Grip a C20 blade, and stay out of the way of another: this contact sits in an outlet that takes two kinds of plug.

Datum: point on a copper rail; z toward the plug, whose outlet face is at z = 20.

- C20 blade: 6 (x) × 2 (y), middle at y = -0.1 and at x = 0 for earth, 0.5 to one side for the other poles; tip at z = 9 or lower.
- With a C14 plug in, a blade 2 thick (x = ±1) fills y = -0.1 to 3.9, down to z = 4. It must pass freely.
- Room: x = ±3, y = ±2.95, roof at z = 18.5. On the +y side stands the contact for the C14 blade, on the same rail. From z = 2.7 upward it leans in, and reaches y = 1.95 from z = 11.6 to its top at 13.8.
- The rail is a copper angle, 0.8 thick, that runs along y. Its top is 5.6 wide (x = ±2.8) and flat over 3.8 of that, from x = -2.8 for earth and from x = 2.8 for the other poles; the rest rounds down into its web.
- 16 A continuous, air up to 45 °C.
- Three blades per plug; the cord holds against 10 N and comes out at 60 N or less, with friction of 0.17 on the blades.
- The force should be alike on both faces.
- 720,000 a year.

The fork has two leaves of 0.8 mm phosphor bronze, 5.5 wide, folded from a stamped blank, laser welded to the rail and then tinned.

The C14 blade crosses the +y leaf, so that leaf has a notch 2.3 wide from z = 3.4 upward. It leaves two prongs of 1.6, which are softer than the whole leaf. To make up for it, this leaf leans in by 9° and the other by 7.5°. The blade then bends them 0.59 and 0.51 mm, and both press with about 13 N. Six leaves hold a plug with 6 × 13 × 0.17 = 13 N.

The straight arms are 10.5 long. The prongs are stressed most: 13 × 9.5 / 0.34 = 360 MPa just above the notch's floor, which spring temper bears.

The leaves touch the blade at about z = 13.4 and flare at 28° above it. The heels are 5.6 apart over their outsides, inside the room given. With a C20 blade in, the back of the +y leaf stands at y = 1.84 at z = 11.6, and clears the C14 blade's contact by 0.1.

The model, in CadQuery:

```python
"""C19 contact. Grips a C20 blade in the bar of a T slot."""

from math import cos, radians, sin
import cadquery as cq

THIN = 1
WELL_DEPTH = 18.5
POLE_PITCH = 7
POCKET_W = POLE_PITCH - THIN
LEAF_T, LEAF_R, FOOT, LEAF_TIP, FLARE = 0.8, 1.6, 0.8, 0.9, 28
C20_LEAVES = ((10.5, 7.5), (10.5, 9))
C19_FORK_W = 5.5
NOTCH = (2.3, 3.4)


def polar(start, distance, angle):
    """The point at a distance and angle from start."""
    return (
        start[0] + distance * cos(radians(angle)),
        start[1] + distance * sin(radians(angle)),
    )


def leaf(length, lean):
    """The leaf on the +Y side, with its half of the foot."""
    inner, outer = LEAF_R, LEAF_R + LEAF_T
    heel = (FOOT / 2, outer)
    bow = polar(polar(heel, inner + outer, lean), length, 90 + lean)
    heel_mid = (lean - 90) / 2
    bow_start, bow_mid, bow_end = 180 + lean, 180 + (lean - FLARE) / 2, 180 - FLARE
    return (
        cq.Workplane("YZ")
        .moveTo(0, 0)
        .lineTo(heel[0], 0)
        .threePointArc(polar(heel, outer, heel_mid), polar(heel, outer, lean))
        .lineTo(*polar(bow, inner, bow_start))
        .threePointArc(polar(bow, inner, bow_mid), polar(bow, inner, bow_end))
        .lineTo(*polar(polar(bow, inner, bow_end), LEAF_TIP, 90 - FLARE))
        .lineTo(*polar(polar(bow, outer, bow_end), LEAF_TIP, 90 - FLARE))
        .lineTo(*polar(bow, outer, bow_end))
        .threePointArc(polar(bow, outer, bow_mid), polar(bow, outer, bow_start))
        .lineTo(*polar(heel, inner, lean))
        .threePointArc(polar(heel, inner, heel_mid), (heel[0], LEAF_T))
        .lineTo(0, LEAF_T)
        .close()
        .extrude(width / 2, both=True)
    )


width = C19_FORK_W
leaves = C20_LEAVES
notch = NOTCH

slot = (
    cq.Workplane("XZ")
    .center(0, notch[1] + WELL_DEPTH / 2)
    .rect(notch[0], WELL_DEPTH)
    .extrude(-POCKET_W)
    .edges("|Y")
    .fillet(0.6)
)

contact = leaf(*leaves[1]).cut(slot).union(leaf(*leaves[0]).mirror("XZ"))

# round the corners of the leaf tips
contact = (
    contact.edges()
    .filter(lambda e: abs(e.Length() - LEAF_T) < 0.01 and e.Center().z > WELL_DEPTH / 2)
    .fillet(0.4)
)

result = contact
```
